Below the shut door of a benchtop vacuum chamber, a small rest supports the door and holds its catch; this lug ties the rest to the chamber's 304 stainless flange, through a 2 mm front panel. Measured from the flange's lower edge, above the middle of the rest, the rest's two M4 threads lie 11 mm to either side and 11.5 mm down, and must be adjustable by 2 mm up and down to meet the hung door; the panel's back lies 8 mm behind the flange's seal face, and the flange is 14 mm thick. At worst 100 N on the handle and about 50 N of door weight press down up to 26 mm in front of the panel's back, and 200 lugs are needed a year.

What matters here is position: the rest must stand square to the door and be adjustable in height. The lug is 304 plate like the flange, so the two can be welded. It is cut by laser from thicker plate, and its face and slots are milled after welding, in the same set-up as the seal face. Rest and door then share one reference.

Two upright slots, 4.5 × 8.5 mm, give M4 screws the 2 mm of travel each way. The lug is 44 mm wide and hangs 22 mm down, which leaves 6 mm of metal below the slots.

At 10 mm thick it is stiff rather than highly stressed. It meets the flange over only 6 mm of that, which makes the joint the weakest section. The load acts up to 29 mm from its middle and causes 6 × 150 × 29 / (44 × 6²) = 16 MPa. It pulls on the joint's front edge, where milling takes off any bead that stands out. The lug's top edge must therefore be bevelled before welding, so that 3 mm of weld stay behind the finished face, and a 3 mm fillet weld must run along the flange's back. Together they are at least as strong as the 6 mm counted here. The front face lies flush with the panel's back, so the screws clamp the panel between lug and rest without bending it. The lower corners are rounded to 5 mm.

The part in build123d (millimetres):

```python
"""Catch lug. Hangs from the flange's lower edge. The door rest is screwed to it through the front panel, and set under the hung door.
y points up from the flange's lower edge; z = 0 is the lug's front face, on the panel's back, and z points to the user."""

from build123d import *

LEEWAY = 2  # each way, in gaps and slots between welded or folded pieces
DOOR_Z = 321
DOOR_H = 246
DOOR_GAP = 0.5
REST_H = 12
REST_SCREW_U = 11
REST_Z = DOOR_Z - DOOR_H / 2 - DOOR_GAP - REST_H / 2
FLANGE_H = 236
FLANGE_R = 5
LUG_T = 10
CATCH_LUG_W, CATCH_LUG_H, CATCH_LUG_SLOTS = 44, 22, [(s * REST_SCREW_U, REST_Z - DOOR_Z + FLANGE_H / 2) for s in (-1, 1)]
CLEAR = {3: 3.4, 4: 4.5, 5: 5.5, 6: 6.6, 8: 9, 10: 10.5, 12: 12.5}
CUT = Mode.SUBTRACT


def plane_at(start, end, axis):
    low, high = sorted((start, end))
    return {"X": Plane.YZ.offset(low), "Y": Plane.XZ.offset(-high), "Z": Plane.XY.offset(low)}[axis]


def along(sketch, start, end, axis="Z", mode=Mode.ADD):
    plane = plane_at(start, end, axis)
    extrude(plane * sketch, amount=abs(end - start), dir=plane.z_dir, mode=mode)


def slab(w, h, start, end, r=0, at=((0, 0),), axis="Z", mode=Mode.ADD):
    with BuildSketch() as outline, Locations(*at):
        RectangleRounded(w, h, r) if r else Rectangle(w, h)
    along(outline.sketch, start, end, axis, mode)


def slotted(d, turn, start, end, at, axis="Z"):
    """Holes of diameter d, drawn out for setting."""
    with BuildSketch() as outline, Locations(*at):
        SlotCenterToCenter(2 * LEEWAY, d, rotation=turn)
    along(outline.sketch, start, end, axis, CUT)


with BuildPart() as part:
    slab(CATCH_LUG_W, CATCH_LUG_H, -LUG_T, 0, at=[(0, -CATCH_LUG_H / 2)])
    fillet(part.edges().filter_by(Axis.Z).group_by(Axis.Y)[0], FLANGE_R)
    slotted(CLEAR[4], 90, -LUG_T, 0, CATCH_LUG_SLOTS)

result = part.part
```
